Two carbon brush holders bring 350 A of welding current from a slip ring, and must be held on an iron housing without touching it electrically. Take the midpoint between the brushes as origin, with x across the shaft and y along it.

The holders' bodies pass down through the plate and fill 38 mm in x and 54 in y between them. Their flanges, 60 mm wide in x and 4 mm thick, lie on top, each held by two M5 x 12 screws at x = ±25, y = ±14. The housing's top is flat, with a window 60 x 62 mm, and has M5 threads at x = ±40, y = ±27. Metal dust from the brushes settles everywhere. We need 60 of these plates yearly.

The plate has to insulate, hold threads and stay flat, so I rout it from phenolic laminate.

Thickness comes from the live screws. They reach 8 mm into the plate, and their tapped holes go 10.8 mm deep. At 15 mm thick these holes end blind with some 4 mm of laminate under them, so no live screw shows underneath, where the housing's iron begins 2.5 mm beside the screws.

The two holders stand only 2 mm apart, too little for a web of laminate. I cut one opening for both, 39 x 55 mm, which leaves 0.5 mm round them.

The outside is 100 x 76 mm. That puts 10 mm of material beyond the housing's screws in x and 11 in y. The heads of those screws stay some 7 mm clear of the live flanges, a gap that has to be wiped free of dust at service. Underneath, the holders' bodies pass the ends of the housing's window at only 4 mm, so the plate has to come off at service and that gap be wiped too.

The model, in CadQuery:

```python
"""Brush plate. Insulates the brush holders from the housing.
Its underside lies on z = 0; the midpoint between the brushes is at x = 0, y = 3."""

import cadquery as cq


def grid(first, second):
    return [(a, b) for a in first for b in second]


def both(size, middle=0):
    return middle - size, middle + size


PITCH = {5: 0.8}
CLEARANCE = {5: 5.5}

BRUSHES = (-11, 17)
BRUSH_WIDE, BRUSH_THICK, BRUSH_WALL, BRUSH_FLANGE = 32, 20, 3, 4  # two carry 350 A at 27 A/cm2
BRUSH_EARS = both(25)
BRUSH_PLATE_T = 15  # the live screws of the holders end blind in it
BRUSH_ENDS = (BRUSHES[0] - BRUSH_THICK / 2 - BRUSH_WALL, BRUSHES[1] + BRUSH_THICK / 2 + BRUSH_WALL)
BRUSH_PLATE_SCREWS = grid(both(40), BRUSH_ENDS)
BRUSH_SCREWS = grid(BRUSH_EARS, BRUSHES)
SCREW_D = 5
BRUSH_SCREW_LENGTH = 12

MIDDLE = sum(BRUSH_ENDS) / 2
SPAN = BRUSH_ENDS[1] - BRUSH_ENDS[0]
# Tapped holes, drilled three and a half pitches past the tip
TAP_DEPTH = BRUSH_SCREW_LENGTH + 3.5 * PITCH[SCREW_D] - BRUSH_FLANGE

window = (
    cq.Workplane("XY")
    .center(0, MIDDLE)
    .rect(BRUSH_WIDE + 2 * BRUSH_WALL + 1, SPAN + 1)
    .extrude(BRUSH_PLATE_T)
    .edges("|Z")
    .fillet(2.5)
)

insulator = (
    cq.Workplane("XY")
    .center(0, MIDDLE)
    .rect(100, SPAN + 22)
    .extrude(BRUSH_PLATE_T)
    .edges("|Z")
    .fillet(4)
    .cut(window)
    .faces(">Z")
    .workplane(origin=(0, 0, BRUSH_PLATE_T))
    .pushPoints(BRUSH_PLATE_SCREWS)
    .hole(CLEARANCE[SCREW_D])
    .faces(">Z")
    .workplane(origin=(0, 0, BRUSH_PLATE_T))
    .pushPoints(BRUSH_SCREWS)
    .hole(SCREW_D, TAP_DEPTH)
)

result = insulator
```
